A robot's knee stops against a rubber pad in a round holder. This part carries the holder between the two thigh plates. Datum: centre of the holder's seat; x across the leg, y rearward, z up; mm.

1. The holder has an M6 stud, 14 long, pointing up, and a shoulder 15 across that seats at z 0.
2. The plates' inner faces are at x ±13. At y -2.5, z 4.5 each has a reamed hole for a shoulder screw, whose 4 mm shoulder reaches 1.5 past the plate, followed by 6 of M3 thread. At y -2.5, z 13.5 an M2 screw reaches 4.5 past the plate.
3. The pad pushes up with 116 N while standing and an estimated 240 N on landing.
4. Room: y -7.5 to 18, z 0 to 20.
5. At most 15 g, since the leg swings.
6. Greasy surroundings; four a year.

A plain block fills the gap between the plates: 26 mm wide, 15 mm deep to back the holder's whole shoulder, and 18.5 mm high for the 14 mm stud. In acetal it weighs about 9 g; aluminium would be near 18 g, over the limit. Grease doesn't harm acetal. At four a year it is milled from bar.

The M6 thread runs right through. Each side has an M3 thread with a 4 mm seat, 2 mm deep, so the screw's shoulder locates the block and not its thread. On landing the shoulders press on the plastic with 120 / (4 × 1.5) = 20 MPa, about a third of its yield strength. An M2 screw above stops the block from turning.

The side holes are 9 mm deep. That takes the 7.5 mm of shoulder and thread, and ends about 1 mm short of the M6 hole.

CAD program (CadQuery, mm):

```python
"""Stopper block. The origin is under the holder's thread."""

import cadquery as cq

M2 = 2.0
M3 = 3.0
M6 = 6.0
FITTED_D = 4
FITTED_SEAT = 2
THIGH_X = 13
BLOCK_SMALL_SCREW = (-1.5, 23)
BLOCK_SCREW = (-1.5, 14)
STOP_U, BLOCK_DEPTH, BLOCK_BOTTOM, BLOCK_H, BLOCK_THREAD = 1, 15, 9.5, 18.5, 9

part = (
    cq.Workplane("XY")
    .box(2 * THIGH_X, BLOCK_DEPTH, BLOCK_H, centered=(True, True, False))
    .faces(">Z")
    .workplane()
    .hole(M6)
)

for s in (1, -1):
    side = cq.Workplane(cq.Plane(origin=(s * THIGH_X, 0, 0), xDir=(0, s, 0), normal=(s, 0, 0)))
    screw, small_screw = [
        (s * (u - STOP_U), v - BLOCK_BOTTOM) for u, v in (BLOCK_SCREW, BLOCK_SMALL_SCREW)
    ]
    part = (
        part.copyWorkplane(side)
        .pushPoints([screw])
        .cboreHole(M3, FITTED_D, FITTED_SEAT, depth=BLOCK_THREAD)  # the fitted screw's seat
        .copyWorkplane(side)
        .pushPoints([small_screw])
        .hole(M2, depth=BLOCK_THREAD)
    )

result = part
```
